- Carries a micro servo's torque from its last pinion to the horn; turns endlessly. Heights z from the servo's bottom, mm.
- Horn: 25 teeth, 4.9 across, above z 27.5; M2.5 screw from above.
- Bushes: bore 5 at z 25 to 27; bore 1.5 with its upper face at z 16.92. They also take thrust; about 0.1 end play.
- Last pinion: 10 teeth, module 0.3, 25°, shift 0.55, z 20.3 to 24.75, centres 5.8 ± 0.025. The shaft turns 2.9 times slower.
- An idling gear runs on the shaft: bore 2.1, z 16.97 to 20.45, upper mouth chamfered 0.3.
- A plastic magnet holder with a D-shaped hole (Ø1.4, flat 0.535 from centre) pushes on at z 12.4 to 13.8.
- Stall: 1.17 N·m, with 117 N sideways at z 30.5.
- 6,000 a year.

A joint between gear and spline would have to pass 1.17 N·m in very little room, so everything is one piece of 16MnCr5: turned, hobbed, case-hardened, ground on its journals and nickel-plated.

The ratio asks for 29 teeth. They are 4.25 wide, because the mesh carries about 297 N. Hobbing them 0.04 thin keeps backlash when the centres come 0.025 closer and the plating adds its thickness.

Below the gear the stem is 2.085 across, all that the idler's bore allows. It bends to about 660 MPa at the worst horn load, so it joins the gear with an R0.4 fillet, for which the idler's chamfered mouth leaves room.

A Ø6.2 collar and the step above the lower journal share the 0.1 end play. The neck under the spline is Ø4.25, below the spline's 4.35 root, so that the shaping tool can run out. A flat at the lower end turns the magnet holder.

CAD program (CadQuery, mm):

```python
"""Output shaft. A pull on the horn ends at the collar under the upper bush, a push at the stem's step on the lower bush."""

import cadquery as cq
from math import acos, cos, degrees, pi, radians, sin, tan

CEILING_Z = 25
LEAD_IN = 0.15
BAY_TOP = 14
MODULE, PRESSURE_ANGLE = 0.3, 25
OUTPUT_THINNING = 0.04  # room for the axles' position, run-out after hardening, and the output's nickel
OUTPUT_TEETH, OUTPUT_SHIFT, OUTPUT_TIP_D = 29, -0.73, 8.85
RUN_PLAY = 0.015
JOURNAL_PLAY = 0.02
END_PLAY = 0.1  # of the shaft between its bushes
UPPER_BUSH_BORE = 5  # 365 N at stall with the horn's load, 37 MPa; a ball bearing that fits there would bear 120 N
LOWER_BUSH_BORE, LOWER_BUSH_LENGTH = 1.5, 2.92  # 155 N, 90 MPa on the journal
BORE_LEAD_IN = 0.1
GEAR_B_BORE = 2.1
SPLINE_TEETH, SPLINE_D, SPLINE_ROOT_D, SPLINE_LAND = 25, 4.9, 4.35, 0.12  # 25T servo horn, 4.9 across
SPLINE_Z, TIP_Z, TIP_CHAMFER = 27.5, 31.1, 0.25
NECK_D, NECK_W = 4.25, 0.5  # run-out for the spline
HORN_SCREW_D, HORN_SINK_D = 2.5, 2.9  # M2.5 horn screw
HORN_PITCH, HORN_THREAD, HORN_DRILLED = 0.45, 4.5, 5.6
OUTPUT_GEAR_Z, OUTPUT_FACE, COLLAR_D = 20.5, 4.25, 6.2
STEM_ROOT_R, JOURNAL_Z = 0.4, 15.7  # the stem bends to 390 MPa at stall, 660 with the horn's load in the worst direction
STEM_Z, STEM_FLAT, FLAT_L = 12.4, 0.55, 1.4
HOLDER_BORE = 1.4
HOLDER_GRIP = 0.03
UPPER_JOURNAL_D, STEM_D, JOURNAL_D, STEM_END_D = UPPER_BUSH_BORE - JOURNAL_PLAY, GEAR_B_BORE - RUN_PLAY, LOWER_BUSH_BORE - RUN_PLAY, HOLDER_BORE + HOLDER_GRIP
COLLAR_Z, THRUST_Z = CEILING_Z - END_PLAY / 2, BAY_TOP + LOWER_BUSH_LENGTH + END_PLAY / 2
NECK_Z = SPLINE_Z - NECK_W


def polar(r, angle):
    return (r * cos(radians(angle)), r * sin(radians(angle)))


def tooth_outline(outline):
    """Involute teeth of the output gear, the first one on +x."""
    tip = OUTPUT_TIP_D / 2
    root = MODULE * (OUTPUT_TEETH - 2.5 + 2 * OUTPUT_SHIFT) / 2
    alpha, pitch = radians(PRESSURE_ANGLE), 360 / OUTPUT_TEETH
    base = MODULE * OUTPUT_TEETH / 2 * cos(alpha)  # outside the root circle
    at_base = (pi / 2 + 2 * OUTPUT_SHIFT * tan(alpha) - OUTPUT_THINNING / MODULE) / OUTPUT_TEETH + tan(alpha) - alpha
    middle = (base + tip) / 2

    def flank(r, side, tooth):
        roll = acos(min(base / r, 1))
        return polar(r, tooth * pitch + side * degrees(at_base - tan(roll) + roll))

    outline = outline.moveTo(*flank(root, -1, 0))
    for k in range(OUTPUT_TEETH):
        outline = (
            outline.lineTo(*flank(base, -1, k))
            .threePointArc(flank(middle, -1, k), flank(tip, -1, k))
            .threePointArc(polar(tip, k * pitch), flank(tip, 1, k))
            .threePointArc(flank(middle, 1, k), flank(base, 1, k))
            .lineTo(*flank(root, 1, k))
            .threePointArc(polar(root, (k + 0.5) * pitch), flank(root, -1, k + 1))
        )
    return outline.close()


def spline_corners():
    """The serration's outline, from the first tooth on +x round to the last gap."""
    pitch, crest, trough = 360 / SPLINE_TEETH, degrees(SPLINE_LAND / SPLINE_D), degrees(SPLINE_LAND / SPLINE_ROOT_D / 2)
    tooth = [(SPLINE_D, -crest), (SPLINE_D, crest), (SPLINE_ROOT_D, pitch / 2 - trough), (SPLINE_ROOT_D, pitch / 2 + trough)]
    return [polar(d / 2, k * pitch + angle) for k in range(SPLINE_TEETH) for d, angle in tooth]


shaft = (
    cq.Workplane("XZ")
    # Stem: the idling gear's axle, lower journal, and the end for the magnet's holder
    .moveTo(0, STEM_Z)
    .lineTo(STEM_END_D / 2 - LEAD_IN, STEM_Z)
    .lineTo(STEM_END_D / 2, STEM_Z + LEAD_IN)
    .lineTo(STEM_END_D / 2, JOURNAL_Z)
    .lineTo(JOURNAL_D / 2, JOURNAL_Z)
    .lineTo(JOURNAL_D / 2, THRUST_Z - BORE_LEAD_IN)
    .tangentArcPoint((BORE_LEAD_IN, BORE_LEAD_IN))
    .lineTo(STEM_D / 2, THRUST_Z)
    .lineTo(STEM_D / 2, OUTPUT_GEAR_Z - STEM_ROOT_R)
    .tangentArcPoint((STEM_ROOT_R, STEM_ROOT_R))
    # Collar, upper journal and neck
    .lineTo(COLLAR_D / 2, OUTPUT_GEAR_Z)
    .lineTo(COLLAR_D / 2, COLLAR_Z)
    .lineTo(UPPER_JOURNAL_D / 2, COLLAR_Z)
    .lineTo(UPPER_JOURNAL_D / 2, NECK_Z - LEAD_IN)
    .lineTo(UPPER_JOURNAL_D / 2 - LEAD_IN, NECK_Z)
    .lineTo(NECK_D / 2, NECK_Z)
    .lineTo(NECK_D / 2, SPLINE_Z)
    .lineTo(0, SPLINE_Z)
    .close()
    .revolve(360, (0, 0), (0, 1))
)

# Last wheel
gear = tooth_outline(cq.Workplane("XY", origin=(0, 0, OUTPUT_GEAR_Z))).extrude(OUTPUT_FACE)
shaft = shaft.union(gear)

# Flat for the magnet's holder
flat = cq.Workplane("XY", origin=(STEM_FLAT, 0, STEM_Z)).box(1, 2, FLAT_L, centered=(False, True, False))
shaft = shaft.cut(flat)

# Spline with its chamfered tip
spline = cq.Workplane("XY", origin=(0, 0, SPLINE_Z)).polyline(spline_corners()).close().extrude(TIP_Z - SPLINE_Z)
tip_r = SPLINE_D / 2 - TIP_CHAMFER
tip_chamfer = (
    cq.Workplane("XZ")
    .polyline([(tip_r, TIP_Z), (tip_r + 1, TIP_Z - 1), (tip_r + 1, TIP_Z)])
    .close()
    .revolve(360, (0, 0), (0, 1))
)
shaft = shaft.union(spline.cut(tip_chamfer))

# Thread for the horn screw
shaft = (
    shaft.faces(">Z")
    .workplane(origin=(0, 0, TIP_Z))
    .cskHole(HORN_SCREW_D, HORN_SINK_D, 90, HORN_THREAD)
    .faces(">Z")
    .workplane(origin=(0, 0, TIP_Z))
    .hole(HORN_SCREW_D - HORN_PITCH, HORN_DRILLED)
)

result = shaft
```
